One pin carries a drone's landing leg and lets it swing through 71 degrees. Datum: the pin's middle; distances along its axis, the same to both sides.

- It runs in plastic bushes of 10.1 mm bore, held by beams from 19.5 to 25.5 mm. The bushes' collars end at 34.5 mm.
- The leg's two fittings, bored 10.03 mm, sit from 34.7 to 45.3 mm.
- In a hard landing each fitting pushes with 1.54 kN, at 40 mm.
- It must hold the fittings in place endways, with little play, and come out sideways for service.
- Dust and wet grass; every gram counts.
- 100 a year.

The push acts 17.5 mm outside the middle of the beam, so the pin bends with 1,540 x 17.5 = 27 N m. With a 5 mm hole through it, a 10 mm pin has a section modulus of 92 mm³ and sees 293 MPa. 7075-T6 carries that with room to spare. The hole takes away a quarter of the mass but only 6 % of the strength.

E-clips hold the fittings, as they need no thread and leave either end free to pull out. Their grooves start 45.4 mm from the middle, 0.1 mm beyond each fitting. They are cut to 7 mm diameter, outside the loads, where nothing bends the pin. The pin is 98 mm long, which leaves 2.6 mm beyond each groove.

It is made from ground bar, so the running surface needs no turning: only chamfers, grooves and the bore, from both ends. Plain anodising, 15 µm thick, protects it from wet and from grit in the bushes. It adds at most 0.015 mm to the diameter, which leaves 0.015 mm of play in the fittings' bores. Hard anodising, usually 50 µm thick, would add 0.05 mm, and the pin would no longer go in.

The model, in OpenSCAD:

```openscad
// Leg pin.

$fn = 96;

PIN_CHAMFER = 0.4;
STRUT_Y = 40;
LEG_PIN_D = 10;
LEG_PIN_LENGTH = 98;
LEG_GROOVE_D = 7;
LEG_PIN_BORE = 5;
HOLDER_LUG = 10.6;
LEG_GRIP = 2 * STRUT_Y + HOLDER_LUG + 0.2;
LEG_GROOVE = 1;
d = LEG_PIN_D;
length = LEG_PIN_LENGTH;
groove_d = LEG_GROOVE_D;
grip = LEG_GRIP;
clip = LEG_GROOVE;
bore = LEG_PIN_BORE;
eps = 0.01;

module chamfered_rod() {
    hull() {
        cylinder(d = d, h = length - 2 * PIN_CHAMFER, center = true);
        cylinder(d = d - 2 * PIN_CHAMFER, h = length, center = true);
    }
}

module groove() {
    difference() {
        cylinder(d = d + 1, h = clip, center = true);
        cylinder(d = groove_d, h = clip + 2 * eps, center = true);
    }
}

module pin() {
    difference() {
        chamfered_rod();
        for (side = [1, -1])
            translate([0, 0, side * (grip + clip) / 2])
                groove();
        if (bore > 0)
            cylinder(d = bore, h = length + 2 * eps, center = true);
    }
}

pin();
```
